- Keeps sweat and rain out of the joint between two small nylon electronics cases on a forearm.
- The faces stand 1.0 mm apart. Two screws set across the joint fix that gap but cannot pull it tighter.
- Both faces are 36 wide and 12 high outside. Corner radii are 3 below and 5.9 above.
- One case is an open sleeve. Its wall is 1.5 mm at the sides and top and 2 mm at the floor.
- A connector and two prongs pass through the opening and must stay clear. The prongs lie on the sleeve's floor.
- A circuit board 33.8 wide and 1 thick slides out and in through the sleeve's mouth at each service. It runs in a groove in either side wall, open at the rim: 34.1 across the two, and from 0.9 below mid-height to 0.3 above it.
- The cases are sintered, so the faces are slightly rough.
- Opened whenever a finger is serviced, and closed again with the same seal.
- 150 a year.

The screws cannot tighten the joint, so the seal has to push back at a fixed gap with little force. Solid rubber would be too stiff and would strain the prongs. Closed-cell EPDM foam, 1.5 mm thick, is squeezed by a third to 1.0. It fills the grain of the sintered faces and does not soak up sweat.

Its outline is that of the sleeve's rim outside, 36 × 12, and its opening is 33 × 9, with a notch in either side for the board. This leaves 1.5 mm of foam all round, but 0.95 outside the notches, where the rim is no wider. The gasket therefore covers the rim, but for the inner 0.5 of the floor's edge, and keeps clear of the connector, the board and the prongs. An opening that ended level with the sleeve's floor would give the prongs no clearance, and they would drag on the foam; so the lower edge lies 0.5 below them, with corner radii of 1.5.

Without the notches, the board would overlap the foam by 0.4 on each side and would tear it or peel it off. They match the grooves: 34.1 across the two, and from 0.9 below mid-height to 0.3 above it. The gasket is stuck to the sleeve's rim with its notches in line with the grooves, so the board slides out and in past it.

The sheet is self-adhesive, so the gasket stays on the sleeve when the joint is opened. It is cut by laser, which needs no die.

CAD program (build123d, mm):

```python
"""Block gasket."""

import math
from build123d import *

BOARD_Z, BOARD_T, LINK_HALF = -0.8, 1, 16.9  # the board's underside, thickness and half width
GASKET_T = 1.5
CASE_W = 36
CASE_H = 12
CASE_WALL = 1.5
CASE_R = (3, 5.9)


def corners(points):
    """A closed outline of (x, y) and (x, y, radius) corners: for each, where its arc starts, passes and ends."""
    out = []
    for before, here, after in zip(points[-1:] + points, points, points[1:] + points[:1]):
        p, radius = Vector(*here[:2]), here[2] if len(here) > 2 else 0
        a, b = (Vector(*before[:2]) - p).normalized(), (Vector(*after[:2]) - p).normalized()
        half = math.radians(a.get_angle(b)) / 2
        out.append((p + a * (radius / math.tan(half)), p + (a + b).normalized() * (radius / math.sin(half) - radius), p + b * (radius / math.tan(half))) if radius else (p, p, p))
    return out


def outline(points):
    """A polygon whose corners may have a radius."""
    arcs, edges = corners(list(points)), []
    for (start, middle, end), following in zip(arcs, arcs[1:] + arcs[:1]):
        edges += [Edge.make_three_point_arc(start, middle, end)] if start != end else []
        edges += [Edge.make_line(end, following[0])] if (following[0] - end).length > 1e-6 else []
    return Face(Wire(edges))


def arch(width, bottom, top, low_r, high_r):
    """A section that is rounded below and above."""
    return [(-width / 2, bottom, low_r), (width / 2, bottom, low_r), (width / 2, top, high_r), (-width / 2, top, high_r)]


def case_section(inset=0, floor=None):
    return arch(CASE_W - 2 * inset, (inset if floor is None else floor) - CASE_H / 2, CASE_H / 2 - inset, CASE_R[0] - inset if floor is None else 0.8, CASE_R[1] - inset)


def gasket_outlines():
    """The opening ends 0.5 below the prongs."""
    return case_section(), case_section(CASE_WALL)


outer, inner = gasket_outlines()
with BuildPart() as gasket:
    with BuildSketch():
        add(outline(outer))
        add(outline(inner), mode=Mode.SUBTRACT)
        add(outline(arch(2 * LINK_HALF + 0.3, BOARD_Z - 0.1, BOARD_Z + BOARD_T + 0.1, 0, 0)), mode=Mode.SUBTRACT)  # notches that match the sleeve's grooves, for the board to slide through
    extrude(amount=GASKET_T)

result = gasket.part
```
